The top member of a steel door frame carries the closer's shoe, an electromagnetic lock and a door switch. Datum: x from the doorway's middle, y inward from the outer face, z from this part's underside.

- Fits between jambs at x = ±360; depth 60 mm like theirs. The roof is at z = 35, and the leads rise into it.
- Closer shoe on the outer face: M5 at x = −98 and −84, z = 22.
- Lock bracket on the inner face: M5 at x = 130 and 270, z = 19. The lock's lead enters midway through a grommet for an 8 mm hole.
- Switch capsule 10 mm across and 25 mm long, pushed up from below at x = 300, y = 15.
- The lock pulls outward with up to 1,800 N, 40 mm below the datum. Its bracket rocks on a stop tube 13 mm below, and so pulls on its two screws.
- Separate tapped backings are welded in behind both screw groups. The lock's is a 5 mm angle, 170 mm long, with a 28 mm leg behind the flange and a 40 mm foot on the web. The stop tube is welded under the web, below that foot. 400 a year.

Leads have to leave upward and backings have to go in behind the faces, so the head is a channel that opens to the roof. It is 1.5 mm DC01, laser cut and folded with 3 mm inside radii, 720 mm long, 60 mm deep and 35 mm high, and is powder coated after welding.

The lock sets the worst load. Its bracket rocks on the stop tube, so the two screws pull with 1,800 × (40 − 13) / (19 + 13) = 1,520 N together. A flat backing would hand that to the flange: 1,520 × (19 − 4.5) = 22,000 N·mm on 170 mm of 1.5 mm sheet makes about 350 MPa, more than DC01 bears. The angle's foot leads it into the web and the stop tube instead, so I keep the flange thin, with plain 5.5 mm holes.

The shoe's two holes are 5.5 mm as well. The lead gets an 8 mm hole between the bracket's screws. A 10.2 mm hole in the web takes the switch, whose 25 mm length stays below the flanges' top edges.

CAD program (FreeCAD, mm):

```python
"""Frame head. Here z counts from the underside of the cabin's base, so this part's underside lies at z = 1980; x and y are the brief's."""

import FreeCAD as App
import Part
from FreeCAD import Vector

UP = Vector(0, 0, 1)
FRONT = Vector(0, -1, 0)
BACK = Vector(0, 1, 0)
SIDES = (-1, 1)
WIDTH = 1240
WALL = 225  # thickness of a side cabinet
PASSAGE = WIDTH - 2 * WALL
CEILING_Z = 2015
STOUT = 1.5  # thickness of the sheet
LONG_RADIUS = 3  # inside the bends that the long brake makes
CLOSE_FIT = 0.2
CLEAR = {3: 3.4, 4: 4.5, 5: 5.5, 6: 6.6, 8: 9, 10: 11, 16: 17.5}  # ISO 273 medium
FRAME_W, FRAME_D = 35, 60
DOORWAY, HEAD_Z = PASSAGE - 2 * FRAME_W, CEILING_Z - FRAME_W
EDGE_Y = 15
FOREARM_Z = 2002
SHOE_SCREW_X = (-98, -84)
LOCK_X = 200
LOCK_SCREWS = 140
LOCK_SCREW_Z = 1999
LOCK_LEAD_HOLE = 8
REED_D = 10
REED_X = 300

SHOE_SCREWS = [Vector(x, 0, FOREARM_Z) for x in SHOE_SCREW_X]
BRACKET_SEATS = [Vector(LOCK_X + side * LOCK_SCREWS / 2, FRAME_D, LOCK_SCREW_Z) for side in SIDES]


def trough(inset, radius):
    """A bar along the doorway, inset from the frame's front, back and underside, with its two lower long edges rounded."""
    bottom = HEAD_Z + inset
    bar = Part.makeBox(DOORWAY, FRAME_D - 2 * inset, FRAME_W - inset, Vector(-DOORWAY / 2, inset, bottom))
    edges = [e for e in bar.Edges if e.BoundBox.XLength > DOORWAY / 2 and e.CenterOfMass.z < bottom + 0.01]
    return bar.makeFillet(radius, edges)


def pierce(shape, points, way, diameter, reach=5):
    """Holes through what lies within reach of each point, along the way."""
    return shape.cut([Part.makeCylinder(diameter / 2, 2 * reach, point - way * reach, way) for point in points])


head = trough(0, LONG_RADIUS + STOUT).cut(trough(STOUT, LONG_RADIUS))
head = pierce(head, SHOE_SCREWS, FRONT, CLEAR[5])
head = pierce(head, BRACKET_SEATS, BACK, CLEAR[5])
head = pierce(head, [Vector(LOCK_X, FRAME_D, LOCK_SCREW_Z)], BACK, LOCK_LEAD_HOLE)
head = pierce(head, [Vector(REED_X, EDGE_Y, HEAD_Z)], UP, REED_D + CLOSE_FIT)

result = head
Part.show(result)
```
